- Holds one end of a toothed belt down on a carriage and carries two small rollers that lift a sagging cover. Datum: top of the toothed bed, middle of the clamp; mm.
- Bed: 37 wide, with M4 threads 25 apart along the belt and 28.6 across.
- Belt: 20 wide, 5 mm pitch, 1.72 thick between its teeth, which lie in the bed's grooves. It pulls with up to 894 N; at least six teeth must be held.
- Rollers: 13 in diameter, one each side, on M4 studs 6 long. Axis 5.16 above the bed, square to the belt.
- The cover's inside is 11.9 above the bed. Up to 50 of length is free.
- Rollers press down with 30 N at most.
- Two per product, 800 a year.

The clamp's task is to stop the teeth climbing out of their grooves. It is milled from 6061-T6 bar, 40 mm long, so it covers eight teeth: 894 / 8 = 112 N each.

A way 21 mm wide and 1.52 mm high runs along its underside. The belt is 1.72 mm thick there, so when the feet meet the bed it is squeezed by 0.2 mm, or 12%. The feet set that squeeze, not the fitter's torque. They and the way are milled first, in one go.

The body is 5.5 mm thick, with four 4.5 mm holes for screws from above. That is too thin for an M4 thread 5.16 mm up, so a cross rib 10 mm wide rises to 9.5 mm. It takes a roller's stud in each end and stays 2.4 mm under the cover.

The part in FreeCAD (millimetres):

```python
"""Belt clamp. It stands on the bed at z = 0, astride the belt, and holds eight teeth down."""

import math
import FreeCAD as App
import Part
from FreeCAD import Vector

UP = Vector(0, 0, 1)
SIDES = (-1, 1)
PITCH = {3: 0.5, 4: 0.7, 5: 0.8, 6: 1.0}
CORE = {3: 2.5, 4: 3.3, 5: 4.2, 6: 5.0}  # tap drills
CLEAR = {3: 3.4, 4: 4.5, 5: 5.5}
RUN_OUT = 2.5  # pitches of drilled hole under a blind thread
LEAD_IN = 0.3
COVER_Z = 70.5
COVER_T = 2
ROOF_Z = COVER_Z - COVER_T
AXIS_Z = 39.5
HTD_5M = dict(pitch=5, back=1.15, land=0.57, tooth=[(0.65, 2.0), (1.35, 1.2), (1.5, 0)], groove_r=1.6, deep=2.2, tip_r=0.45)
BELT_PITCH = HTD_5M["pitch"]
MAIN_TEETH = 22
LEAD = MAIN_TEETH * BELT_PITCH
STRAND_Z = AXIS_Z + LEAD / (2 * math.pi)  # pitch line of the upper strand
BED_W = 37
CLAMP_L, CLAMP_T, CLAMP_R, CLAMP_GRID, BELT_WAY_W = 40, 5.5, 2, (25, 28.6), 21
CLAMP_RIB_W, CLAMP_RIB_H = 10, 9.5  # takes the rollers' studs
CLAMP_SQUEEZE = 0.2  # drawn down on the bed, a clamp presses the belt between its teeth by 12%
BED_Z = round(STRAND_Z - HTD_5M["land"] + CLAMP_SQUEEZE, 2)
BELT_WAY_H = round(STRAND_Z + HTD_5M["back"] - BED_Z, 2)
ROLLER_D = 13
ROLLER_THREAD = 7
ROLLER_PLAY = 0.2
ROLLER_Z = ROOF_Z - ROLLER_PLAY - ROLLER_D / 2
CLAMP_HOLES = [(a * CLAMP_GRID[0] / 2, s * CLAMP_GRID[1] / 2) for a in SIDES for s in SIDES]


def drilled(shape, points, out, d, depth):
    for p in points:
        shape = shape.cut(Part.makeCylinder(d / 2, depth, p, out * -1))
    return shape


def tapped(shape, points, out, size, depth):
    """A blind thread with its run-out."""
    shape = drilled(shape, points, out, size, depth)
    return drilled(shape, points, out, CORE[size], depth + RUN_OUT * PITCH[size])


# plate, with its corners rounded and its foot chamfered
clamp = Part.makeBox(CLAMP_L, BED_W, CLAMP_T, Vector(-CLAMP_L / 2, -BED_W / 2, 0))
clamp = clamp.makeFillet(CLAMP_R, [e for e in clamp.Edges if e.BoundBox.ZLength > CLAMP_T / 2])
clamp = clamp.makeChamfer(LEAD_IN, [e for e in clamp.Edges if e.CenterOfMass.z < 0.01])

# rib across the top
rib = Part.makeBox(CLAMP_RIB_W, BED_W, CLAMP_RIB_H - CLAMP_T, Vector(-CLAMP_RIB_W / 2, -BED_W / 2, CLAMP_T))
clamp = clamp.fuse(rib).removeSplitter()

# belt way
clamp = clamp.cut(Part.makeBox(CLAMP_L, BELT_WAY_W, BELT_WAY_H, Vector(-CLAMP_L / 2, -BELT_WAY_W / 2, 0)))

clamp = drilled(clamp, [Vector(x, y, CLAMP_T) for x, y in CLAMP_HOLES], UP, CLEAR[4], CLAMP_T)
for s in SIDES:
    clamp = tapped(clamp, [Vector(0, s * BED_W / 2, ROLLER_Z - BED_Z)], Vector(0, s, 0), 4, ROLLER_THREAD)

result = clamp
Part.show(result)
```
